The cold chamber of a laboratory freezer is closed at the top by one sheet, which sees a chamber at −86 °C, a cooling tube above it at −97 °C, frost and cleaning with 70% ethanol. It lies on the upper edge of a 1 mm stainless wall that wraps round sides and back, 902 mm wide outside, reaching from 3 to 661 mm behind the door's sealing face, with rear corners of 13 mm outside radius; a plastic front frame laps 15 mm over its front edge from above. On top lies an aluminium cooling sheet, ±440 mm across and from 60 to 650 mm deep, bonded and held by three 3.2 mm rivets at 460 mm depth, 290 mm apart about the centre; with its tube it weighs about 2 kg, foam covers everything, and 1,500 ceilings are needed a year.

Because the wall below fixes the outline, the ceiling is a flat blank of 902 × 658 mm with 13 mm radii at the rear corners. Its edge is then flush with the wall's outside all round, and the weld runs along an open outer corner. It needs no flanges, and a flat front edge slips under the frame's lap.

It is laser-cut from 1 mm stainless 304. This matches the wall, so both edges melt alike in the weld, and it withstands the cold and the ethanol.

Three 3.3 mm holes take the cooling sheet's rivets, which keep it against the ceiling should the bond start to peel. A fourth hole of the same size lies 30 mm behind the sealing face, beyond the cooling sheet, so it has to be shut with a rivet before foaming. Four slots of 20 × 10 mm, 395 mm either side of the centre, lie under the cooling sheet, which closes them against the foam.

CAD program (FreeCAD, mm):

```python
"""Liner ceiling."""

import FreeCAD as App
import Part
from FreeCAD import Vector

WIDTH = 1110
WALL, LINER_D, LINER_R = 105, 660, 12
OPEN_W = WIDTH - 2 * WALL
SKIN = 1
FRAME_T = 3
CEILING_RIVETS, FRONT_RIVET, CEILING_SLOT_X, CEILING_SLOT_Y = [(290 * k, 460) for k in (-1, 0, 1)], (0, 30), 395, (75, 300)
BOTH = (-1, 1)


def block(x0, x1, y0, y1, z0, z1):
    return Part.makeBox(x1 - x0, y1 - y0, z1 - z0, Vector(x0, y0, z0))


def rod(d, z0, z1, x, y):
    return Part.makeCylinder(d / 2, z1 - z0, Vector(x, y, z0))


def slot(length, width, height, x, y):
    r = width / 2
    a = length / 2 - r
    wire = Part.Wire([
        Part.LineSegment(Vector(x - a, y - r, 0), Vector(x + a, y - r, 0)).toShape(),
        Part.Arc(Vector(x + a, y - r, 0), Vector(x + a + r, y, 0), Vector(x + a, y + r, 0)).toShape(),
        Part.LineSegment(Vector(x + a, y + r, 0), Vector(x - a, y + r, 0)).toShape(),
        Part.Arc(Vector(x - a, y + r, 0), Vector(x - a - r, y, 0), Vector(x - a, y - r, 0)).toShape(),
    ])
    return Part.Face(wire).extrude(Vector(0, 0, height))


def liner_plan(height):
    plan = block(-OPEN_W / 2 - SKIN, OPEN_W / 2 + SKIN, FRAME_T, LINER_D + SKIN, 0, height)
    back_corners = [e for e in plan.Edges
                    if e.BoundBox.ZLength > height / 2 and e.CenterOfMass.y > LINER_D]
    return plan.makeFillet(LINER_R + SKIN, back_corners)


ceiling = liner_plan(SKIN)
cutters = [rod(3.3, -4, 4, x, y) for x, y in [FRONT_RIVET, *CEILING_RIVETS]]
cutters += [slot(20, 10, SKIN, s * CEILING_SLOT_X, y) for s in BOTH for y in CEILING_SLOT_Y]

result = ceiling.cut(cutters)
Part.show(result)
```
